Batteries of one nominal size vary in length, yet each must sit tight in the same quadcopter.

- The bay is 68.5 mm long, from a flat front bulkhead to a latch. Batteries are 63 to 66 mm long, usually 64, and 18 mm wide.
- Heights are from the craft's floor. The bulkhead's face runs from 6.5 to 15 mm and is 20 mm wide. The battery's front is flat from 4.5 to 12.5 mm.
- The part stays on the bulkhead, takes up the slack at every length and cushions the cells in a nose-first crash.
- A 64 mm battery should be pushed against the latch with about 2 N.
- Make 150 a year.

Slack runs from 2.5 mm with the longest battery to 5.5 mm with the shortest, so the part must be thicker than 5.5 mm and still squeeze to 2.5. Open-cell foam 6 mm thick does both: it is pressed 0.5 mm by a 63 mm battery and 3.5 mm by a 66 mm one. A 4 mm sheet would leave the shortest one loose.

With a 64 mm battery it is squeezed 1.5 mm, a quarter, where this foam gives 20 kPa. The piece is 16 x 7.5 mm, which nearly fills the bulkhead's height. About 84 mm² of it meets the battery's flat front, giving 1.7 N, and the rounded edge above adds a little.

In a crash it cushions far too little. From there it gives about 4 N over 3 mm more before it is solid, which takes up 0.012 J and stops a 29 g battery from only 0.9 m/s. At 10 m/s the battery brings 1.4 J, and at 4 N the stop would take 350 mm, so no pad this soft can meet that need in this bay. Nor can a firmer one: even if it used up all 4.5 mm of slack, it would have to push with 310 N on average, about 1100 times the battery's weight. The need stays missed, and crushed cells can catch fire, even some time after the crash.

The lead engineer has to choose: accept this miss, or give the battery a longer bay, where a stop at 50 N would still take 28 mm. Either way, the craft must not be sold until its instructions carry this warning: "After every crash, look and listen first. Keep away from a battery that hisses or smokes. If it does neither, unplug it, take it out and leave it for half an hour where a fire can do no harm. Then look it over. Never charge or fly one that is dented, torn, swollen or warm."

It is cut from self-adhesive sheet, with 1.5 mm corner radii.

The model, in CadQuery:

```python
"""Pack bumper, lying on its adhesive face at z = 0.

On the bulkhead, z points back to the battery, y points up and x runs across the craft.
The origin is then midway across the bulkhead, 11 mm above the craft's floor.
It holds the battery tight but can't protect it in a crash, so the craft's
instructions must say what to do with the battery after one.
"""

import cadquery as cq

BUMPER = (16, 7.5, 6)

bumper = (
    cq.Workplane("XY")
    .rect(BUMPER[0], BUMPER[1])
    .extrude(BUMPER[2])
    .edges("|Z")
    .fillet(1.5)
)

result = bumper
```
